- Joins a robot hand to its arm. It is bolted to the arm first; the closed hand is then pushed on and secured from its back.
- Arm side: ISO 9409-1-31.5-4-M5, with four M5 on a 31.5 mm circle, a 20 mm centring recess and a 5 mm dowel on the circle toward the back of the hand. The bolts are low-head, 3.5 mm high.
- Datum for the hand side: flange centre and the end face of the hand's frame.
- The frame has a slot, open to its end and to the back, 27.6 mm deep and 16.1 mm wide, its inner corners rounded to 1.6 mm. It reaches 14.45 mm to the little-finger side of centre and 1.65 mm to the thumb side. Its floor is 6 mm to the palm side of centre.
- Two M4 threads in that floor lie 18.2 mm from the frame's end, 10.6 and 2.2 mm to the little-finger side.
- Load: 48 N toward the back of the hand, at the fingertips, 161 mm from the frame's end.
- 50 a year, indoors, swapped often.

The hand must go on after the arm bolts are tight, so the part is a flange plate with a blade that slides into the frame. It is milled in one piece from stainless 303 and polished: a joint at the blade's root would sit where the bending is highest, and bare steel stands frequent swapping.

The blade is 16 mm wide, 5.9 mm thick and 27.1 mm long. That leaves 0.05 mm each side in the slot and 0.5 mm at its end. Chamfered corners lead it in and clear the slot's rounded ones. Two 4.3 mm holes take the M4 screws. There the load gives 48 × 143 = 6.9 N m, and the 7.4 mm of width left beside the holes sees 160 MPa.

The plate is 5.8 mm thick. Steps 3.5 mm deep in its four back corners sink the bolt heads flush and leave 2.3 mm under them. The blade passes between these steps. A 2 mm high spigot, 0.03 mm under 20 mm, centres the plate on the arm.

CAD program (CadQuery, mm):

```python
"""Wrist plate."""

import math
import cadquery as cq

PLAY = 0.03
M4_CLEAR = 4.3
FRAME_END = 75.6
WRIST_AT, WRIST_PCD, WRIST_BOLT, WRIST_HEAD, WRIST_SPIGOT, WRIST_DOWEL = (4, 29), 31.5, 5.5, (9.4, 3.5), (20, 2), 5
WRIST_T, WRIST_EDGE, WRIST_CHAMFER = 5.8, 4.6, 0.4
BLADE_END, BLADE_Y, BLADE_Z, BLADE_NOSE = 48.5, (-2, 3.9), (14.6, 30.6), 1.5  # the wrist plate's blade, which slides into the frame
WRIST_SCREWS = [(57.4, z) for z in (18.4, 26.8)]


def polar(r, angle):
    return r * math.cos(math.radians(angle)), r * math.sin(math.radians(angle))


def belt(*circles):
    """The outline of a belt round circles (x, y, radius), listed anticlockwise."""
    def on_circle(x, y, r, angle):
        dx, dy = polar(r, angle)
        return x + dx, y + dy

    runs = []
    for a, b in zip(circles, circles[1:] + circles[:1]):
        dx, dy = b[0] - a[0], b[1] - a[1]
        out = math.degrees(math.atan2(dy, dx) - math.acos((a[2] - b[2]) / math.hypot(dx, dy)))
        runs.append((out, on_circle(*a, out), on_circle(*b, out)))
    wire = cq.Workplane("XY").moveTo(*runs[0][1])
    for (out, _, b), (next_out, c, _), circle in zip(runs, runs[1:] + runs[:1], circles[1:] + circles[:1]):
        wire = wire.lineTo(*b).threePointArc(on_circle(*circle, out + (next_out - out) % 360 / 2), c)
    return wire.close()


def wrist_outline():
    bolts = [(*polar(WRIST_PCD / 2, a), WRIST_EDGE) for a in (45, 135, 225, 315)]
    return belt(*bolts, (WRIST_PCD / 2, 0, WRIST_EDGE - 0.9))


def head_rooms():
    """A step in each corner of the plate's back, for a bolt's head."""
    near = polar(WRIST_PCD / 2, 45)[0] - WRIST_HEAD[0] / 2
    room = (
        cq.Workplane("XY")
        .box(22 - near, 22 - near, WRIST_HEAD[1], centered=False)
        .edges("|Z").edges("<(1,1,0)").fillet(WRIST_HEAD[0] / 2)
        .translate((near, near, 0))
    )
    return [room.rotate((0, 0, 0), (0, 0, 1), a) for a in (0, 90, 180, 270)]


def make_blade():
    """Drawn from the hand's x (to the arm) and z (to the thumb), in which the flange's centre lies at x 75.6, y 4, z 29."""
    (z0, z1), nose = BLADE_Z, BLADE_END + BLADE_NOSE
    plan = [(FRAME_END, z0), (FRAME_END, z1), (nose, z1), (BLADE_END, z1 - BLADE_NOSE), (BLADE_END, z0 + BLADE_NOSE), (nose, z0)]

    def place(points):
        return [(z - WRIST_AT[1], x - FRAME_END) for x, z in points]

    return (
        cq.Workplane("YZ", origin=(BLADE_Y[0] - WRIST_AT[0], 0, 0))
        .polyline(place(plan)).close()
        .pushPoints(place(WRIST_SCREWS)).circle(M4_CLEAR / 2)
        .extrude(BLADE_Y[1] - BLADE_Y[0])
    )


def make_wrist_plate():
    """Z points to the arm, X to the back of the hand."""
    # The plate is bolted to the arm first. The closed hand slides over the blade up to the plate, and two screws clamp it there through the wells in its back.
    spigot, high = WRIST_SPIGOT
    plate = wrist_outline().extrude(WRIST_T).faces(">Z").edges().chamfer(WRIST_CHAMFER)
    plate = (
        plate
        .faces(">Z").workplane(origin=(0, 0, WRIST_T))
        .polarArray(WRIST_PCD / 2, 45, 360, 4).hole(WRIST_BOLT)
        .faces(">Z").workplane(origin=(0, 0, WRIST_T))
        .pushPoints([(WRIST_PCD / 2, 0)]).hole(WRIST_DOWEL)
        .faces(">Z").workplane(origin=(0, 0, WRIST_T))
        .circle((spigot - PLAY) / 2).extrude(high)
        .faces(">Z").edges().chamfer(WRIST_CHAMFER)
    )
    for room in head_rooms():
        plate = plate.cut(room)
    return plate.union(make_blade())


result = make_wrist_plate()
```
